- Job: one of two upright guides for the sprung drive wheel of an indoor robot. 4,000 a year.
- Datum: z = 0 on top of the lower steel plate, which is 3 mm thick with a 9.2 mm hole. Under it lies a 6 mm seat, reamed 9 H7.
- Above: a hardened ring, 9.1 x 15 x 1.2 mm, bears under an aluminium plate at z = 136. The plate is 3 mm thick with a 10 mm hole, and a second 6 mm seat, reamed 9 H7, lies on it.
- An M6 x 12 flanged screw at each end, tightened to 7 N·m, clamps seat, plate and rod.
- Two linear ball bushes for a 12 mm shaft run between z = 5 and z = 91.
- A DIN 6799 E-clip for a 10 mm groove, 1.2 mm thick, has its underside at z = 131.2 and holds up to 375 N from below.
- Side load at the wheel's full rise and rated torque: 510 N each way at the bushes, 36 mm apart.

Ball bushes need a hard, ground track, so I start from 12 mm hardened shafting and turn only its ends and the clip's groove. The soft core can still be tapped.

The shoulders stand 134.8 mm apart, which leaves room for the 1.2 mm ring under the upper plate. Each end has a spigot of 8.98 mm for the reamed seat. The lower is 8.5 mm long and the upper 9.7 mm. Both end 0.5 mm inside their seats, so the screws clamp the stack and don't bottom on the rod. The M6 threads are 14 mm deep.

The 510 N couple makes end reactions of 510 x 36 / 134.8 = 136 N. The largest moment is about 8 N·m, or 47 MPa in the full section. The groove ends 2.35 mm below the upper shoulder, where bending is small. It is 1.25 mm wide, and its 34 mm² step carries the clip's 375 N at 11 MPa.

The part in FreeCAD (millimetres):

```python
"""Guide rod. Its shoulders lie between the plates, the lower one on z = 0. A spigot passes through each plate into a rod seat; the groove takes an E-clip."""

import FreeCAD as App
import Part
from FreeCAD import Vector

THICK = 3
LEAD_IN = 0.5
BASE_Z = 43
BASE_TOP = BASE_Z + THICK
MID_Z = 182
END_THREAD = 14
END_DRILL = 18
ROD_D = 12
ROD_PLAY = 0.02
SPIGOT_D = 9
SPIGOT_L = 8.5
ROD_RING = (9.1, 15, 1.2)  # a hardened support ring DIN 988 spreads the upper shoulder over 98 mm2 of the aluminium plate
SHOULDER_Z = MID_Z - ROD_RING[2]
E_CLIP, E_CLIP_Z = (10, 20, 1.2), SHOULDER_Z - 3.6  # DIN 6799: groove, outside and thickness


def turned(points):
    """A solid of revolution about z from its (radius, z) outline."""
    wire = Part.makePolygon([Vector(u, 0, z) for u, z in points + points[:1]])
    return Part.Face(wire).revolve(Vector(0, 0, 0), Vector(0, 0, 1), 360)


TAPPED_END = [(0, END_DRILL + 1.5), (2.5, END_DRILL), (2.5, END_THREAD), (3, END_THREAD), (3, 0)]
ROD_L, GROOVE_W = SHOULDER_Z - BASE_TOP, E_CLIP[2] + 0.05
SPIGOTS = (SPIGOT_L, SPIGOT_L + ROD_RING[2])  # lower and upper; the upper one also passes the support ring

r, spigot, groove = (ROD_D - ROD_PLAY) / 2, (SPIGOT_D - ROD_PLAY) / 2, E_CLIP_Z - BASE_TOP
lower, upper = ([(u, z - length) for u, z in TAPPED_END] + [(spigot - LEAD_IN, -length), (spigot, LEAD_IN - length), (spigot, 0), (r - LEAD_IN / 2, 0), (r, LEAD_IN / 2)] for length in SPIGOTS)
notch = [(r, groove), (E_CLIP[0] / 2, groove), (E_CLIP[0] / 2, groove + GROOVE_W), (r, groove + GROOVE_W)]

result = turned(lower + notch + [(u, ROD_L - z) for u, z in upper[::-1]])
Part.show(result)
```
